Two of these boards tie the legs of a small robot table together at front and back and carry its top. The front one also bears the beam that the robot hangs from. Yearly need: 20.

Heights are from the apron's lower edge, depths from the plane of its pins.
- Legs: inner faces 310 mm apart. Each end takes two glued pins, 6 mm across and 25 long, at heights 16 and 48. The legs' holes are 10 mm deep.
- Top: 12 mm plywood, upper face at height 80, glued on. Its edge lies 1.2 mm inside the pins' plane.
- The beam rests on the upper edge, level with the plywood, and presses down with 15 N near mid-span.
- Nothing may stand further out than 13 mm from the pins' plane.
- Dry indoor air.

Planed pine, 18 × 80 mm, is sawn to 310 mm. Strength is no issue: 15 N at mid-span bends the 68 mm below the top to 15 × 310/4/13,900 = 0.08 MPa.

The thickness follows from the plywood. A rebate 8 mm wide and 12 mm deep along the inner upper edge takes it flush and gives a glued ledge. The 10 mm of wood outside it hides the plywood's edge and gives the beam a firm seat at the same level.

The pin holes are 17 mm deep, so a 25 mm pin with 10 mm in the leg has 2 mm to spare for glue. The upper hole ends 17 mm below the rebate. The rebate is cut on the router and the holes are drilled in a jig.

The model, in OpenSCAD:

```openscad
// Apron.

$fn = 96;

APRON_L = 310;
APRON_T = 18;
APRON_H = 80;
TOP_T = 12;
REBATE = 8;
DOWEL_D = 6;
DOWEL_END = 17;
DOWEL_ZS = [16, 48];  // above the aprons' lower edge
SIDES = [-1, 1];
eps = 0.01;

module end_holes(length, depth) {
    for (s = SIDES, z = DOWEL_ZS)
        translate([s * length / 2, 0, z])
            rotate([0, -s * 90, 0])
                translate([0, 0, -eps])
                    cylinder(d = DOWEL_D, h = depth + eps);
}

module apron() {
    difference() {
        translate([-APRON_L / 2, -APRON_T / 2, 0])
            cube([APRON_L, APRON_T, APRON_H]);
        translate([-APRON_L / 2 - eps, APRON_T / 2 - REBATE, APRON_H - TOP_T])
            cube([APRON_L + 2 * eps, REBATE + eps, TOP_T + eps]);
        end_holes(APRON_L, DOWEL_END);
    }
}

apron();
```
